Each of the six arms of a spraying drone ends in a navigation lamp, and its lens must spread the light outward and sideways while it closes the arm against spray. The datum is the end face of the arm's carbon tube, 40 mm outside and 37 inside; a metal clamp round the tube, 44 mm across its twelve flats, ends flush with it. The lamp is a disc 32.8 mm across and 2 mm thick that gives 1 W, lies with its back at the datum and is fed from inside the tube; the lens bears only its own weight, vibration and knocks in the van, and 1,800 are made a year.

Knocks and light together point to polycarbonate, moulded in a white grade that spreads the light. One piece does three jobs: plug, lamp seat and dome.

A spigot 7 mm long and 36.9 mm across at its root enters the tube and leaves a thin bond line. The 50 mm flange covers the tube's end and the clamp's twelve-sided ring, which measures 45.6 mm over its corners. From behind, the lamp drops into a 32.9 mm bore and stops on a shoulder 2 mm past the datum.

The dome stands 16 mm out, with twelve ribs round its side. Sharp inside corners would start cracks, so they have a 0.8 mm radius, except at the outer feet of eleven ribs. These end 0.2 mm inside the flange's rim, which leaves no room for the radius, so they are still sharp; before the mould is cut, the ribs' outer ends must move 1 mm inward and get it too. Where tube and lamp seat, a fillet would hold them off; there the corners are round grooves of 0.5 mm radius instead. A 12 mm wide tab hangs from the flange to 37 mm below the axis. The mould is gated at its tip, away from the lit face.

CAD program (CadQuery, mm):

```python
"""Lamp lens. z = 0 is the end of the arm tube, and y is up."""

import math
import cadquery as cq

TUBE_BORE = 37
SPIGOT_D = TUBE_BORE - 0.1
LENS_D, LENS_L, LENS_WALL, LENS_SPIGOT, LENS_RIBS, LENS_TAB = 50, 16, 2, 7, 12, (12, 37)
LENS_FILLET, LENS_RELIEF = 0.8, 0.5  # inside corners; where tube and lamp seat they are round grooves


def section(outside, inside):
    """Half the section of a round piece, from (radius, z) along its outside and its bore."""
    return cq.Workplane("XZ").polyline(outside + inside[::-1]).close()


r, dome = SPIGOT_D / 2, LENS_D / 2 - 4.5
rib_top = LENS_WALL + LENS_L - 8
rib_end = dome + 0.5 + 7.4 / 2


def inside_corners(edge):
    """The hollow edges whose two faces both leave room for a fillet."""
    at = edge.Center()
    out = math.hypot(at.x, at.y)
    on_flange = abs(at.z - LENS_WALL) < 0.01

    # round the front step and the two steps of the bore
    if edge.geomType() == "CIRCLE" and any(abs(edge.radius() - step) < 0.001 for step in (10, 7, r - LENS_WALL - 1.7)):
        return True
    # round the dome: between the ribs, up their sides and over their tops
    if dome - 2.6 < out < dome - 1.9 and LENS_WALL - 0.01 < at.z < rib_top + 0.01:
        return True
    # along the feet of the ribs
    if on_flange and dome + 0.5 < out < dome + 1.5:
        return True
    # the end of the rib that points at the tab
    if on_flange and abs(at.x) < 0.01 and abs(at.y + rib_end) < 0.01:
        return True
    # where the tab leaves the rim
    return abs(at.z - LENS_WALL / 2) < 0.1 and -LENS_D / 2 + 0.5 < at.y < -LENS_D / 2 + 1


lens = section(
    [(r - 0.15, -LENS_SPIGOT), (r, 0), (LENS_D / 2, 0), (LENS_D / 2 - 0.1, LENS_WALL), (dome - 2, LENS_WALL), (dome - 2.6, LENS_L - 4), (dome - 4.5, LENS_L - 2), (10, LENS_L - 2), (9, LENS_L)],
    [(r - LENS_WALL + 0.15, -LENS_SPIGOT), (r - LENS_WALL, LENS_WALL), (r - LENS_WALL - 1.5, LENS_WALL), (r - LENS_WALL - 1.6, LENS_WALL + 1.5), (r - LENS_WALL - 1.7, LENS_L - 4), (8, LENS_L - 4), (7, LENS_L - LENS_WALL), (0, LENS_L - LENS_WALL), (0, LENS_L)],
).revolve(360, (0, 0, 0), (0, 1, 0))

ribs = (
    cq.Workplane("XY", origin=(0, 0, LENS_WALL))
    .polarArray(dome + 0.5, 0, 360, LENS_RIBS)
    .rect(7.4, 1.8)
    .extrude(LENS_L - 8, taper=2)
)
tab = (
    cq.Workplane("XY")
    .center(0, 8 - LENS_TAB[1])
    .rect(LENS_TAB[0], 16)
    .extrude(LENS_WALL)
    .edges("|Z")
    .fillet(4)
)
lens = lens.union(ribs).union(tab)

for radius, z in ((r + LENS_RELIEF, 0), (r - LENS_WALL - LENS_RELIEF, LENS_WALL)):
    lens = lens.cut(cq.Workplane(obj=cq.Solid.makeTorus(radius, LENS_RELIEF, cq.Vector(0, 0, z), cq.Vector(0, 0, 1))))

result = lens.edges().filter(inside_corners).fillet(LENS_FILLET)
```
